Four of these hold two 1.5 mm plates of a small drone 15 mm apart, each plate fixed by M2 screws, 5 mm long, through 2.2 mm holes. The rear pair also carries a soft plastic holder whose sleeves, bored 3.3 mm, must grip by stretching. In a full-power climb the battery and the upper plate press down with about 4 N in all, shared by the four; crashes add knocks from the side, and 40,000 are needed a year.

At 1 N each, strength hardly matters; thread, seat and grip do. I turn the post from 6061-T6 bar, 3.5 mm in diameter. That stretches a 3.3 mm sleeve by 0.2 mm and leaves 0.75 mm of wall round an M2 thread.

The length is 15 mm, face to face. Each screw passes 1.5 mm of plate and enters 3.5 mm, nearly nine turns, so I tap 5 mm deep from both ends and the screw never bottoms. One 1.6 mm core hole runs right through, which keeps both threads in line.

Chamfers of 0.2 mm at the ends help the soft sleeve to start and keep burrs off the plates. Both ends are alike, so it can't be fitted the wrong way up. It is anodised black.

The model, in build123d:

```python
"""Post."""

from build123d import *

POST_L = 15
M2 = 2
M2_PITCH = 0.4
POST_D, POST_CHAMFER, POST_THREAD = 3.5, 0.2, 5
UP = (Align.CENTER, Align.CENTER, Align.MIN)

with BuildPart() as post:
    Cylinder(POST_D / 2, POST_L, align=UP)
    chamfer(post.edges().filter_by(GeomType.CIRCLE), POST_CHAMFER)
    Hole((M2 - M2_PITCH) / 2)
    with Locations((0, 0, 0), (0, 0, POST_L - POST_THREAD)):
        Cylinder(M2 / 2, POST_THREAD, align=UP, mode=Mode.SUBTRACT)

result = post.part
```
